- Upper half of a seal where two cables leave a motor's plastic hood; keeps out dust and splashes.
- Datum: motor's top surface, height 0, on the opening's centre line.
- Opening in a 1.8 mm wall: 18.5 mm wide at height 0, 11.5 mm high, flanks leaning in 3 degrees, top corners R3.
- Cables: 6.5 mm at 3.75 mm to one side, centre 6.25 mm up; 5.5 mm at 3.75 mm to the other, centre 5.75 mm up.
- A lower rubber half fills the opening up to 6.2 mm when free; the two should meet at 6 mm.
- The cables have plugs on and cannot be threaded. The hood comes down last and presses everything together.
- About 100 °C; the cables may be tugged outward.
- 10,000 a year.

The plugs rule out a closed grommet, so this half is laid over the cables and the hood squeezes it. It is moulded in NBR, soft enough to close round two different jackets.

Every sealing surface is oversize. The outline stands 0.4 mm beyond the opening at the flanks and top. The cable grooves are 6.1 and 5.1 mm across, 0.2 mm tight all round. The underside lies at 5.8 mm, so it overlaps the lower half by 0.4 mm and both give way to meet at 6 mm.

Between the cables 1.9 mm of rubber is left, and 2.6 mm stands over the larger one.

A tug on the cables could drag the seal out through the wall. A lip 1 mm thick on the inner side is 20.9 mm wide at its foot, 3 mm more than the opening at that height, and catches behind the wall. Outside, the rubber stands 1 mm proud.

CAD program (CadQuery, mm):

```python
"""Cable seal."""

import math
import cadquery as cq

HOOD_LENGTH = 34
HOOD_WALL = 1.8
PLATE_T = 3
SEAL_WIDTH, SEAL_TOP, SEAL_SPLIT, SEAL_LIP, SEAL_PROUD = 18.5, 11.5, 6, 1, 1  # parted through both cables
SEAL_SQUEEZE, SEAL_GRIP = 0.4, 0.2  # all round the seal, and all round each cable
CABLE_APART, MOTOR_CABLE, ENCODER_CABLE = 7.5, 6.5, 5.5


def lean(height, degrees):
    return height * math.tan(math.radians(degrees))


CABLES = [(side * CABLE_APART / 2, PLATE_T + d / 2, d) for side, d in ((-1, MOTOR_CABLE), (1, ENCODER_CABLE))]  # across, up, diameter


def seal_outline(width, top, foot=0):
    low, high = width / 2, width / 2 - lean(top, 3)
    corners = [(-low, foot), (low, foot), (high, top), (-high, top), (-low, foot)]
    return cq.Sketch().polygon(corners).vertices(">Y").fillet(3).reset()


upper = True

inside = cq.Workplane("YZ", origin=(HOOD_WALL - HOOD_LENGTH / 2, 0, 0))
half = inside.placeSketch(
    seal_outline(SEAL_WIDTH + 2 * SEAL_SQUEEZE, SEAL_TOP + SEAL_SQUEEZE, -SEAL_SQUEEZE)
).extrude(-HOOD_WALL - SEAL_PROUD)
if upper:
    half = half.union(
        inside.placeSketch(seal_outline(SEAL_WIDTH + 3 * SEAL_LIP, SEAL_TOP + SEAL_SQUEEZE)).extrude(SEAL_LIP)
    )
for across, up, d in CABLES:
    half = half.cut(cq.Workplane("YZ").moveTo(across, up).circle(d / 2 - SEAL_GRIP).extrude(-HOOD_LENGTH))

keep = (
    cq.Workplane("XY", origin=(0, 0, SEAL_SPLIT + (-1 if upper else 1) * SEAL_SQUEEZE / 2))
    .rect(2 * HOOD_LENGTH, 2 * HOOD_LENGTH)
    .extrude(HOOD_LENGTH if upper else -HOOD_LENGTH)
)

result = half.intersect(keep)
```
